Please design the piece that closes the front, top and back of the lamp's base. Datum: middle of the front face's lower edge, x across, z up.

- Two side panels close the ends, outer faces 330 mm apart. Each is 276.4 mm front to back and 98 mm high, with 3.3 mm holes in its front and rear flanges at x = ±154, z = 24 and 72.
- A tray closes the base below. Its M6 screws pass through front and back at x = ±116, z = 14. A doubling plate sits behind each, with 4.9 mm holes 18.5 mm either side of the screw.
- Two cable bushes snap into the back at (-60, 25) and (60, 80). Each needs a 12 mm hole with flats 10.8 mm apart.

The cord can pull the lower bush outwards with 60 N. The tray screws must also earth this piece. Dry rooms; 1,000 a year.

Three faces in one sheet leave no seam on top and need only two folds. I use 1.5 mm aluminium 5052, laser cut and folded on the press brake with a 1.5 mm inside radius. It is left bare, so the tray screws make electrical contact.

Outside it measures 330 × 280 × 100 mm. That leaves 277 mm between front and back, 0.3 mm of play at each end of the 276.4 mm panels, and 0.5 mm above them.

Front and back share one pattern: 3.3 mm holes for the panels, 4.9 mm for the doubling plates and 6.6 mm clearance for the M6 screws. The back adds the two bush holes, whose flats stop the cables twisting. The higher one ends about 12 mm below the start of the bend, so folding does not pull it out of shape. The sheet is too large to tumble, so its edges are deburred by hand.

CAD program (CadQuery, mm):

```python
"""Cover."""

import cadquery as cq

T = 1.5  # aluminium sheet
SIDES = (-1, 1)
CLEAR = {4: 4.5, 5: 5.5, 6: 6.6}  # clearance drills
BOX_W, BOX_D, BOX_H = 330, 280, 100
PANEL_RIVET_HOLE, PANEL_RIVET_IN, PANEL_RIVET_Z = 3.3, 11, (24, 72)
TRAY_SCREW_X = 116
TRAY_SCREW_Z = 14
BACKING_RIVET_HOLE, BACKING_RIVET_PITCH = 4.9, 37
PANEL_RIVETS = [(s * (BOX_W / 2 - PANEL_RIVET_IN), z) for s in SIDES for z in PANEL_RIVET_Z]
TRAY_SCREWS = [(s * TRAY_SCREW_X, TRAY_SCREW_Z) for s in SIDES]
BACKING_RIVETS = [(x + s * BACKING_RIVET_PITCH / 2, z) for x, z in TRAY_SCREWS for s in SIDES]
CORD_AT = (-60, 25)
LEAD_AT = (60, 80)
BUSH_HOLE, BUSH_FLATS = 12, 10.8  # takes a strain relief bushing

COVER_HOLES = [(PANEL_RIVET_HOLE, PANEL_RIVETS), (BACKING_RIVET_HOLE, BACKING_RIVETS), (CLEAR[6], TRAY_SCREWS)]


def bush_hole():
    # two flats keep the cord from twisting
    return cq.Sketch().circle(BUSH_HOLE / 2).rect(BUSH_HOLE + 1, BUSH_FLATS, mode="i")


entry = bush_hole()

# a folded U, open downward; the inside radius is T
cover = (
    cq.Workplane("XY")
    .box(BOX_W, BOX_D, BOX_H, centered=(True, False, False))
    .edges("|X and >Z")
    .fillet(2 * T)
    .faces("<Z or |X")
    .shell(-T)
)

# the back has the front's holes
for d, places in COVER_HOLES:
    cover = cover.cut(cq.Workplane("XZ").pushPoints(places).circle(d / 2).extrude(-BOX_D))

entries = (
    cq.Workplane("XZ", origin=(0, BOX_D, 0))
    .placeSketch(*[entry.moved(cq.Location(cq.Vector(x, z, 0))) for x, z in (CORD_AT, LEAD_AT)])
    .extrude(T)
)
cover = cover.cut(entries)

result = cover
```
